- A turning floor that stores soft balls (229 mm, 0.17 kg) in a round drum, 647 mm inside, and brings them to a thrower. Datum: the drum's axis.
- Balls come up one by one through its middle and are rolled outward. It must store four, with one more place free.
- It lies on a bearing ring of 290 to 350 mm diameter, with six M4 threads on a 167.5 mm radius.
- A steel pinion drives it: module 2, 14 teeth, profile shift +0.4, 8.5 mm wide, axis at 264 mm.
- Upright ribs, 3 mm thick, part the balls. Each has two M4 screws, at (183, −58) and (208, −58) mm, repeated evenly round the axis.
- A 10 × 3 mm magnet at radius 234 mm, 146°, marks its home position.
- 27 rpm both ways; 13 N m, 39 at stall.
- One a year; indoors, dry.

Four stored balls and a free place make five pockets. On a 204 mm radius their middles are 240 mm apart, enough for a ball and a rib. The balls clear the wall by 5 mm.

A 5 mm acetal ring runs dry against the steel pinion and is light. The laser cuts ring and holes, the magnet's hole is reamed, and 250 teeth are hobbed. A shift of −0.4 matches the pinion at 264 mm. At stall a tooth carries 39 / 0.25 = 156 N, about 35 MPa at its root. The teeth are cut 0.35 mm thin for backlash, because acetal grows: the 82 mm outside the bearing's screws gain 0.18 mm in 20 K.

The 253 mm bore passes a ball with room for a rubber edge. A 60 mm hole in each pocket lets a ball sink 4 mm, so that it rests at the wall and does not roll back to the bore.

The model, in CadQuery:

```python
"""Feeder rotor. A magazine of five pockets. It steps clockwise to store each ball, and turns anticlockwise to feed the shooter.

The pocket at the shooter stays empty while it is being filled, and the seats keep the others' balls out at the wall, away from the bore."""

import math
import cadquery as cq

CLEAR = {3: 3.4, 4: 4.5, 5: 5.5, 6: 6.6}
TABLE_D = 350
TABLE_HOLES = 6
TABLE_OUTER = TABLE_D / 2 - 7.5
MODULE = 2
ROTOR_TEETH = 250
SHIFT = 0.4
ROTOR_BORE = 253
POCKETS, POCKET_R, POCKET_SEAT, ENTRY = 5, 204, 60, 96  # a ball rests in the round seat of each pocket; the one at that angle is being filled
RIB_FOOT = (175, 26)
RIB_SCREWS = (183, 208)
RIB_TRAIL = 40  # a rib lies this far behind its radius, so that it pushes a ball round and hardly outward
HOME = (234, 146)  # radius and angle of the rotor's home switch


def polar(r, degrees):
    return r * math.cos(math.radians(degrees)), r * math.sin(math.radians(degrees))


def circle_of(r, count, first=0):
    return [polar(r, first + 360 * k / count) for k in range(count)]


def toothed(pitch_points, teeth):
    """A wheel's outline from the runs of one pitch: two points are a line, three an arc; points are (r, degrees)."""
    edges = []
    for k in range(teeth):
        for run in pitch_points:
            points = [cq.Vector(*polar(r, a + 360 * k / teeth)) for r, a in run]
            edges.append(cq.Edge.makeLine(*points) if len(run) == 2 else cq.Edge.makeThreePointArc(*points))
    return cq.Wire.assembleEdges(edges)


def gear(module, teeth, shift=0.0, backlash=0.0):
    """Involute spur gear, 20 degrees, with a tooth on +x."""
    pitch, pressure = module * teeth / 2, math.radians(20)
    base, tip, root = pitch * math.cos(pressure), pitch + module * (1 + shift), pitch - module * (1.25 - shift)
    involute = lambda a: math.tan(a) - a
    half = lambda r: math.degrees((module * (math.pi / 2 + 2 * shift * math.tan(pressure)) - backlash) / (2 * pitch) + involute(pressure) - involute(math.acos(min(base / r, 1))))
    foot = max(base, root)
    flank = [(r, half(r)) for r in (foot, (foot + tip) / 2, tip)]
    runs = [[(r, -a) for r, a in flank], [(tip, -half(tip)), (tip, half(tip))], flank[::-1], [(root, half(foot)), (root, 360 / teeth - half(foot))]]
    if foot > root:
        runs = [[(root, -half(foot)), (foot, -half(foot))], *runs[:3], [(foot, half(foot)), (root, half(foot))], runs[3]]
    return toothed(runs, teeth)


OUTER_RING_SCREWS = circle_of(TABLE_OUTER, TABLE_HOLES, 30)
ROTOR_T, ROTOR_BACKLASH = 5, 0.35  # acetal grows with heat
RIB_SPOTS = [(r, 8 - RIB_FOOT[1] - RIB_TRAIL) for r in RIB_SCREWS]
RIB_BOLTS = [p for x, y in RIB_SPOTS for p in circle_of(math.hypot(x, y), POCKETS, math.degrees(math.atan2(y, x)))]
MAGNET_D = 10

result = (
    cq.Workplane("XY")
    .add(gear(MODULE, ROTOR_TEETH, -SHIFT, ROTOR_BACKLASH))
    .toPending()
    .extrude(ROTOR_T)
    .pushPoints([(0, 0)])
    .circle(ROTOR_BORE / 2)
    .cutBlind(ROTOR_T)
    .pushPoints(circle_of(POCKET_R, POCKETS, ENTRY))
    .circle(POCKET_SEAT / 2)
    .cutBlind(ROTOR_T)
    .pushPoints(OUTER_RING_SCREWS + RIB_BOLTS)
    .circle(CLEAR[4] / 2)
    .cutBlind(ROTOR_T)
    # the home switch's magnet is pressed in
    .pushPoints([polar(*HOME)])
    .circle((MAGNET_D - 0.1) / 2)
    .cutBlind(ROTOR_T)
)
```
